An airlock door is pressed shut by a hand-turned spindle, Tr16 x 4, in 420 stainless. It runs through the middle of an aluminium bar that lies across the door. The bar is too soft to hold that thread for long, so please design the nut that goes between them.

Around the spindle's axis the bar is 40 mm wide. You have 30 mm of its depth to use, and may open the hole to 22 mm, no more, as the bar is highly stressed there. On the outer side the handle comes down to 15 mm above the bar's face.

Normally the spindle only squeezes a seal. In misuse the door pushes out along it with 11.3 kN. The nut must never turn with the spindle, and must be replaceable. 300 a year.

Steel sliding on bronze wears slowly and does not gall, so the nut is phosphor bronze, turned from bar.

It screws into the bar with an M22 x 1.5 thread, the largest the hole allows, and fills the 30 mm of depth. Outside sits a 10 mm flange, 38 mm across, within the bar's width and 5 mm short of the handle. It seats on the bar's face. Two flats 34 mm apart take a spanner, to tighten the nut and to change it. Thread-locking resin keeps it from turning with the spindle.

The spindle's thread runs through flange and body, 40 mm or ten turns. With 2 mm of thread contact at a mean 14 mm diameter, the bearing area is 10 x π x 14 x 2 = 880 mm². The 11.3 kN then presses with 13 MPa, modest for bronze. A groove under the flange lets the outer thread run out, so that the flange seats fully.

The model, in build123d:

```python
"""Spindle nut."""

from math import ceil
from build123d import *

BAR_T = 30
SPINDLE_M = 16
NUT_M, NUT_PITCH, NUT_D, NUT_T, NUT_FLATS = 22, 1.5, 38, 10, 34
UP = (Align.CENTER, Align.CENTER, Align.MIN)
CUT = Mode.SUBTRACT
COARSE = {3: 0.5, 4: 0.7, 5: 0.8, 6: 1, 8: 1.25, 12: 1.75}


def disc(d, z0, z1, mode=Mode.ADD):
    with Locations((0, 0, (z0 + z1) / 2)):
        Cylinder(d / 2, abs(z1 - z0), mode=mode)


def rim(part, d, z):
    """The round edge of this diameter at this height."""
    return [e for e in part.edges().filter_by(GeomType.CIRCLE) if abs(2 * e.radius - d) < 1e-3 and abs(e.arc_center.Z - z) < 1e-3]


def turned(*points):
    with BuildPart() as body:
        with BuildSketch(Plane.XZ):
            Polygon(*points, align=None)
        revolve(axis=Axis.Z)
    return body.part


def relief(d, pitch):
    """Diameter and width of the groove that a thread runs out in."""
    return d - min(1.5 * pitch, pitch + 1), ceil(1.5 * pitch)


def screw_end(d, length, pitch=None, lead=None):
    """A male thread from a shoulder at z = 0 downward."""
    pitch = pitch or COARSE[d]
    (neck, width), lead = relief(d, pitch), lead or 0.7 * pitch
    return turned((0, 0), (neck / 2, 0), (neck / 2, -width), (d / 2, -width), (d / 2, lead - length), (d / 2 - lead, -length), (0, -length))


with BuildPart() as nut:
    disc(NUT_D, 0, NUT_T)
    chamfer(rim(nut, NUT_D, NUT_T), 1)
    Box(2 * NUT_D, NUT_FLATS, NUT_T, align=UP, mode=Mode.INTERSECT)  # spanner flats
    add(screw_end(NUT_M, BAR_T, NUT_PITCH))
    disc(SPINDLE_M, -BAR_T, NUT_T, CUT)

result = nut.part
```
